A spring balancer carries part of a robot arm's weight, and this is its housing. Datum: the pivot axis x, with z along the rod toward the arm.

- Two fixed 40 mm pivot pins enter from cheeks whose inner faces are at x = ±190. Each has a 50 mm shoulder that reaches in to x = ±184.6, and its tip is at ±160. They run in flanged bushes, 44 outside, 25 long, with a 2 mm collar. The unit rocks ±23°.
- A piston 282 across works inside; its back comes to z = −184. Springs 280 across, 284 when compressed, press forward on a cap.
- The cap seats at z = 355, with a 290 spigot 6 long and eight 11 mm holes on a 308 circle. The rod passes through its guide and carries a rod end, too wide for the guide, which stands 15 mm ahead of it at the unit's shortest and some 310 mm at full reach.
- Pull rises from about 8 kN, with the unit at its shortest, to 17 kN.
- Air must pass as the piston moves, and a jack must reach the piston from behind during assembly.

It stands in a clean room. 200 a year.

The body is a closed-end cylinder with two side bosses, which suits a cored sand casting in ductile iron.

The barrel is 310 outside and 294 inside. Its 8 mm wall carries 17,000 N over 7,590 mm², only 2.2 MPa, so casting rather than strength sets the thickness. The room is 5 mm clear of the compressed springs all round, and 3 mm in the bored throat at the mouth.

At the mouth the rim thickens to 332 across for eight M10 threads, 22 deep. The core is narrower there, so I bore the cap's 290 seat right through the rim, 38 deep. Piston and springs then pass even if the core has shifted.

The side bosses are faced at x = ±182, which leaves room for the bush collars and 0.6 mm of play inside each pin's shoulder, and are bored 44 for the bushes. Each carries about 8.5 kN.

A 40 mm cored hole in the back lets the jack in, and afterwards takes a breather. Only the mouth and the bosses are machined.

One hazard stands. The springs push on the cap with 8 to 17 kN, and its screws let go after about 20 mm. Only near the unit's shortest does the rod end catch the cap before that. At full reach the cap would be thrown some 310 mm, and with the rod end off the springs would follow it for some 280 mm even from the shortest. Nothing in the can's shape tells a fitter so. It therefore carries a warning label, 100 round the barrel and 50 along it, just behind the rim at z = 235 to 285: springs under load, open only in a press. The can fits either way up, so I put one on +y and one on −y. They are printed polyester film that stands wiping with alcohol, stuck on the paint; the casting is filled and rubbed smooth under them, so that they hold.

The model, in FreeCAD:

```python
"""Balancer can."""

import math
import FreeCAD as App
import Part
from FreeCAD import Vector

STOCK = 3  # on cast faces that are machined
LEAD = 1  # lead-in chamfer of a seat
PITCH = {3: 0.5, 4: 0.7, 5: 0.8, 6: 1, 8: 1.25, 10: 1.5, 12: 1.75, 16: 2, 20: 2.5}
TAP_DRILL = {3: 2.5, 4: 3.3, 5: 4.2, 6: 5, 8: 6.8, 10: 8.5, 12: 10.2, 16: 14, 20: 17.5}
WAYS = {"+X": Vector(1, 0, 0), "-X": Vector(-1, 0, 0), "+Z": Vector(0, 0, 1)}


def on(way, far):
    """The placement that far out from the origin, with its z that way."""
    return App.Placement(WAYS[way] * far, App.Rotation(Vector(0, 0, 1), WAYS[way]))


def polar(radius, angle):
    return radius * math.cos(math.radians(angle)), radius * math.sin(math.radians(angle))


def ring(count, circle):
    """Places on a bolt circle, half a step off the axes."""
    return [polar(circle / 2, 180 / count + 360 * k / count) for k in range(count)]


def outline(points):
    """A face in the XZ plane through (u, v) corners; (u, v, radius) rounds that corner."""
    corners = [Vector(p[0], 0, p[1]) for p in points]
    bends = []  # the start, middle and end of each corner's arc, or the sharp corner alone
    for i, p in enumerate(points):
        corner = corners[i]
        if len(p) == 2:
            bends.append([corner])
            continue
        radius = p[2]
        back = (corners[i - 1] - corner).normalize()
        ahead = (corners[(i + 1) % len(corners)] - corner).normalize()
        half = back.getAngle(ahead) / 2
        reach = radius / math.tan(half)
        middle = corner + (back + ahead).normalize() * (radius / math.sin(half) - radius)
        bends.append([corner + back * reach, middle, corner + ahead * reach])
    edges = []
    for i, bend in enumerate(bends):
        edges.append(Part.LineSegment(bends[i - 1][-1], bend[0]).toShape())
        if len(bend) == 3:
            edges.append(Part.Arc(*bend).toShape())
    return Part.Face(Part.Wire(edges))


def spun(profile, at=App.Placement()):
    """(radius, height) corners revolved about the placement's z."""
    solid = outline(profile).revolve(Vector(0, 0, 0), Vector(0, 0, 1), 360)
    return solid.transformed(at.toMatrix())


def bore(at, d, high, lead=0):
    r = d / 2
    mouth = [(r, high - lead), (r + lead, high)] if lead else [(r, high)]
    return spun([(0, 0), (r, 0), *mouth, (0, high)], at)


def tapped(z, spots, size, deep):
    """Tapped holes down from z, with the tap drill two pitches deeper."""
    r, core, floor = size / 2, TAP_DRILL[size] / 2, -deep - 2 * PITCH[size]
    hole = spun([(0, floor), (core, floor), (core, -deep), (r, -deep), (r, 0), (0, 0)])
    return [hole.translated(Vector(u, v, z)) for u, v in spots]


CAN_R = 155
CAN_BACK = -208
CAN_FRONT = 355
CAN_SEAT = 290
CAN_BOSS = 182
BUSH = (40, 44, 25)
CAN_RING = ring(8, 308)
CAN_SKIN = [(0, CAN_BACK - 12), (CAN_R, CAN_BACK, 34), (CAN_R, CAN_FRONT - 60, 30), (166, CAN_FRONT - 32, 20), (166, CAN_FRONT + STOCK), (0, CAN_FRONT + STOCK)]
BREATHER_D = 40
CAN_ROOM = [(0, CAN_BACK - 14), (BREATHER_D / 2, CAN_BACK - 14), (BREATHER_D / 2, CAN_BACK), (CAN_R - 8, CAN_BACK + 10, 24), (CAN_R - 8, CAN_FRONT - 40), (142, CAN_FRONT - 30), (142, CAN_FRONT + 5), (0, CAN_FRONT + 5)]  # cored
CAN_SIDES = ["+X", "-X"]
CAN_THROAT = 38  # the cap's seat is bored right through the thick rim, so that piston and springs pass
CAN_CUTS = [
    bore(on("+Z", CAN_FRONT), 350, STOCK + 1),
    bore(on("+Z", CAN_FRONT - CAN_THROAT), CAN_SEAT, CAN_THROAT, LEAD),
    *tapped(CAN_FRONT, CAN_RING, 10, 22),
]
for side in CAN_SIDES:
    CAN_CUTS.append(bore(on(side, CAN_BOSS), 90, STOCK + 1))
    CAN_CUTS.append(bore(on(side, CAN_BOSS - BUSH[2] - 2), BUSH[1], BUSH[2] + 2, LEAD))


def can_skin():
    bosses = [spun([(0, -40), (46, -40), (38, STOCK), (0, STOCK)], on(side, CAN_BOSS)) for side in CAN_SIDES]
    return spun(CAN_SKIN).multiFuse(bosses).removeSplitter()


# Two warning labels, 100 x 50, are stuck on the painted barrel at z = 235 to 285, on +y and -y. They aren't drawn
can = can_skin().cut(spun(CAN_ROOM))
can = can.cut(CAN_CUTS).removeSplitter()

result = can
Part.show(result)
```
